A safety scanner has to hang at the front corner of a truck's leg, lower than the cover that closes the leg's tip. An arm is needed between the two. Datum: the scanner's upright axis and its mounting face.

- The scanner is 80 mm square and 82 mm high, and weighs 0.7 kg. It hangs from its upper face by two M5 screws, 60 mm apart along the cover, set from above.
- The cover's steel corner face stands 38 mm behind the axis. Its lower edge is 87 mm above the mounting face, and it is 108 mm high.
- Toward the front of the truck, that face is flat only up to 13 mm from the axis; there a bend begins.
- Nothing may stand below the mounting face, where the scanner looks out.
- A knock of 300 N may hit the scanner, 41 mm below its mounting face.

60 a year, indoors.

The arm comes down from the cover and turns out over the scanner, so it is an angle: 6 mm S235, laser-cut, bent once and welded to the cover.

The upright leg is 135 mm tall. Of this, 48 mm lie against the cover for the weld, and 87 mm hang free. Above the cover's edge its front side is cut back to 12 mm from the axis, since the cover curves away there and a weld would find no seat. A slope leads from the full width of 84 mm to the 54 mm that remain.

That neck is the weakest place. A knock gives 300 × (87 + 41) = 38 N·m; on 54 × 6² / 6 = 324 mm³ this is 119 MPa, half of what S235 bears.

The shelf lies on top of the scanner, so nothing hangs in its view. It is 84 mm wide, 2 mm more than the scanner on each side, with its free corners cut off by 20 mm. Two 5.5 mm holes take the screws.

The model, in FreeCAD:

```python
"""Scanner arm. Welded to the corner face of the left tip cover."""

import math
import FreeCAD as App
import Part
from FreeCAD import Vector

SIDES = (-1, 1)
AHEAD = Vector(1, 0, 0)
CLEAR = {3: 3.4, 4: 4.5, 5: 5.5, 6: 6.6, 8: 9, 10: 11, 12: 13.5, 16: 17.5, 20: 22, 24: 26}
THIN = 6
TIP_HEM = 292
SCANNER_PITCH = 60
SHELF_HALF = 42
TIP_SCANNER = (20, 38, 205)
SCANNER_ARM_TOP = 340


def outline(*corners):
    """A face through corners."""
    points = [Vector(*c) for c in corners]
    return Part.Face(Part.makePolygon(points + points[:1]))


def strip(back, top, bend, t, y):
    """The section of a bent sheet."""
    centre = Vector(back + t + bend, y, t + bend)
    diagonal = Vector(-math.sqrt(0.5), 0, -math.sqrt(0.5))

    outer_top = Vector(back, y, top)
    outer_up = Vector(back, y, centre.z)
    outer_low = Vector(centre.x, y, 0)
    outer_end = Vector(SHELF_HALF, y, 0)
    inner_end = Vector(SHELF_HALF, y, t)
    inner_low = Vector(centre.x, y, t)
    inner_up = Vector(back + t, y, centre.z)
    inner_top = Vector(back + t, y, top)

    edges = [
        Part.LineSegment(outer_top, outer_up).toShape(),
        Part.Arc(outer_up, centre + diagonal * (bend + t), outer_low).toShape(),
        Part.LineSegment(outer_low, outer_end).toShape(),
        Part.LineSegment(outer_end, inner_end).toShape(),
        Part.LineSegment(inner_end, inner_low).toShape(),
        Part.Arc(inner_low, centre + diagonal * bend, inner_up).toShape(),
        Part.LineSegment(inner_up, inner_top).toShape(),
        Part.LineSegment(inner_top, outer_top).toShape(),
    ]
    return Part.Face(Part.Wire(edges))


def upright_pair(pitch, at=(0, 0)):
    return [(at[0], at[1] + s * pitch / 2) for s in SIDES]


def scanner_angle(back, top, bend):
    """A bent arm, drawn about the scanner that hangs under it; it points along +X, and its screws lie across it."""
    angle = strip(back, top, bend, THIN, -SHELF_HALF).extrude(Vector(0, 2 * SHELF_HALF, 0))
    for s in SIDES:
        corner = outline(
            (SHELF_HALF - 20, s * SHELF_HALF, 0),
            (SHELF_HALF, s * SHELF_HALF, 0),
            (SHELF_HALF, s * (SHELF_HALF - 20), 0),
        )
        angle = angle.cut(corner.extrude(Vector(0, 0, THIN)))
    for x, y in upright_pair(SCANNER_PITCH):
        angle = angle.cut(Part.makeCylinder(CLEAR[5] / 2, THIN + 2, Vector(x, y, -1)))
    return angle


u, off, z = TIP_SCANNER
top, hem, corner = SCANNER_ARM_TOP - z, TIP_HEM - z, 8 - u
arm = scanner_angle(-off, top, 8)
window = outline(
    (-off, -SHELF_HALF, 30),
    (-off, corner, hem),
    (-off, corner, top),
    (-off, -SHELF_HALF, top),
)
arm = arm.cut(window.extrude(AHEAD * THIN))

result = arm.removeSplitter()
Part.show(result)
```
